This tray carries the cell and converter of a rover's battery, closes the rear of their sleeve and latches there without tools. From the closed case's rear face and underside, the 24 x 23 mm sleeve starts at x 4; it is 21.4 mm wide and 20.4 high inside, from z 1.3, with a window in its floor from x 16.7 to 21.2, 9 mm wide, where a pin from below frees the latch. Its front wall starts at x 94.7. A rib on each side wall, standing 1.5 mm inward from x 4 to 16 and z 16 to 18, stops a tray that is put in upside down. The cell is 18.4 x 65 mm, plus a 0.3 mm tab on each end; the converter board is 25 x 20 x 1.2 mm, with 2.2 mm tapping screws 21.9 mm from its rear edge at y ±6.9, a USB-A socket 13.1 x 5.8 mm starting 1 mm above it and a micro-B socket 7.5 x 2.6 mm below, both facing rearward. Fifty a year are needed, for indoor use.

Latch, cradle and end cap in one piece, fifty times a year, suit PA12 powder printing, and nylon bends without cracking.

The cap fills the first 4 mm and has openings for both sockets. A floor 1.2 mm thick runs in from it, 21 mm wide for 0.2 mm of play on each side. Two posts hold the board at z 9.5, which leaves room for the micro-B socket below. The cell lies in a round bed between 6 mm high walls, with its axis at z 11.5.

The latch is a tongue of the floor, 8 mm wide and 11 mm long up to its barb, which enters the window by 0.6 mm. Snapping in strains it by 1.5 x 1.2 x 0.6 / 11² = 0.9%. A bridge 1.5 mm above stops the pin from bending it beyond about 2.2%. At the top, a ramped tongue reaches 4 mm under the sleeve's roof and keeps the cap in line.

The part in build123d (millimetres):

```python
"""Bank tray. The rear end cap, with a floor for the board and a cradle for the cell.

Origin under the middle of the closed case, whose rear face is at x = -48."""

from build123d import *

RIGHT, LEFT = -1, 1
SIDES = (RIGHT, LEFT)
ON_BASE = (Align.CENTER, Align.CENTER, Align.MIN)
BANK_L = 96
BANK_W = 24
BANK_H = 23
BANK_CORNER = 4
BANK_WALL = 1.3
BANK_SEAM_X = -BANK_L / 2 + BANK_CORNER
TRAY_PLAY, TRAY_T, LATCH_X, LATCH_W, LATCH_L, LATCH_BARB = 0.2, 1.2, -31, 8, 11, 0.6
LATCH_LIFT, LATCH_STOP = 1.5, (4, 2)  # a bridge stops the latch before it is overbent
BANK_INNER_CORNER, TONGUE_L, TONGUE_T, TONGUE_LEAD = 2.2, 4, 2.2, (2.5, 1.4)
CELL_D, CELL_L, CELL_X, CELL_TAB = 18.4, 65, -19.2, 0.3  # 18650 cell
BANK_PCB_SIZE, BANK_PCB_X, BANK_PCB_Z, BANK_PCB_HOLES = (25, 20, 1.2), -45.7, 9.5, [(21.9, s * 6.9) for s in SIDES]
USB_A_SIZE, MICRO_SIZE = (14.2, 13.1, 5.8), (5, 7.5, 2.6)  # USB-A and micro-B receptacles
USB_A_Z = BANK_PCB_Z + BANK_PCB_SIZE[2] + 1 + USB_A_SIZE[2] / 2


def bank_shell():
    """The closed case, from which sleeve and end cap are cut."""
    with BuildPart() as shell:
        with BuildSketch():
            RectangleRounded(BANK_L, BANK_W, BANK_CORNER)
        extrude(amount=BANK_H)
        with BuildSketch(Plane.XY.offset(BANK_WALL)):
            RectangleRounded(BANK_L - 2 * BANK_WALL, BANK_W - 2 * BANK_WALL, BANK_INNER_CORNER)
        extrude(amount=BANK_H - 2 * BANK_WALL, mode=Mode.SUBTRACT)
    return shell.part


shell, floor = bank_shell(), BANK_WALL + TRAY_PLAY
width, cell_end = BANK_W - 2 * floor, CELL_X + CELL_L
back, roof, tip = BANK_WALL - BANK_L / 2, BANK_H - floor, BANK_SEAM_X + TONGUE_L
ahead = (Align.MIN, Align.CENTER, Align.MIN)
with BuildPart() as tray:
    add(shell)
    split(bisect_by=Plane.YZ.offset(BANK_SEAM_X), keep=Keep.BOTTOM)
    with Locations((back, 0, BANK_WALL)):
        Box(BANK_SEAM_X - back, width - 4, TRAY_PLAY + TRAY_T, align=ahead)
    with Locations((BANK_SEAM_X - 0.5, 0, floor)):
        Box(CELL_X - BANK_SEAM_X, width, TRAY_T, align=ahead)
    with BuildSketch(Plane.XZ):  # a tongue, whose ramp leads it under the sleeve's roof
        Polygon((back, roof + TRAY_PLAY), (back, roof - TONGUE_T), (tip, roof - TONGUE_T), (tip, roof - TONGUE_LEAD[1]), (tip - TONGUE_LEAD[0], roof),
                (BANK_SEAM_X, roof), (BANK_SEAM_X, roof + TRAY_PLAY), align=None)
    extrude(amount=width / 2 - 2, both=True)
    with Locations([(BANK_SEAM_X - 0.5, s * (width - TRAY_T) / 2, floor) for s in SIDES]):
        Box(CELL_X - BANK_SEAM_X, TRAY_T, 6, align=ahead)
    with Locations((CELL_X - 1.8, 0, floor)):
        Box(cell_end - CELL_X - 1, width, 6, align=ahead)
    with Locations(Plane.YZ.offset(CELL_X - CELL_TAB - 0.1)), Locations((0, BANK_H / 2)):
        Cylinder(CELL_D / 2 + 0.05, CELL_L + 1, align=ON_BASE, mode=Mode.SUBTRACT)
    with Locations((CELL_X + 3, 0, floor)):
        Box(CELL_L, 9, 3, align=ahead, mode=Mode.SUBTRACT)
    with Locations([(BANK_PCB_X + x, y, floor) for x, y in BANK_PCB_HOLES]):
        Cylinder(2.5, BANK_PCB_Z - floor, align=ON_BASE)
        with Locations((0, 0, BANK_PCB_Z - floor)):
            Hole(0.85, 6.5)
    with Locations((LATCH_X - LATCH_L, 0, 0)):
        Box(LATCH_L + 4.5, LATCH_W + 2, floor + TRAY_T, align=ahead, mode=Mode.SUBTRACT)
    with BuildSketch(Plane.XZ):
        Polygon((LATCH_X - LATCH_L, floor + TRAY_T), (LATCH_X - LATCH_L, floor), (LATCH_X, floor), (LATCH_X, BANK_WALL - LATCH_BARB),
                (LATCH_X + 0.8, BANK_WALL - LATCH_BARB), (LATCH_X + 3.5, floor), (LATCH_X + 3.5, floor + TRAY_T), align=None)
    extrude(amount=LATCH_W / 2, both=True)
    with Locations((LATCH_X, 0, floor + TRAY_T + LATCH_LIFT)):
        Box(LATCH_STOP[0], width, LATCH_STOP[1], align=ahead)
    with Locations((-BANK_L / 2, 0, USB_A_Z)):
        Box(2 * BANK_CORNER, USB_A_SIZE[1] + 0.5, USB_A_SIZE[2] + 0.5, mode=Mode.SUBTRACT)
    with Locations((-BANK_L / 2, 0, BANK_PCB_Z - MICRO_SIZE[2] / 2 - 0.5)):
        Box(2 * BANK_CORNER, MICRO_SIZE[1] + 1.5, MICRO_SIZE[2] + 1.5, mode=Mode.SUBTRACT)

result = tray.part
```
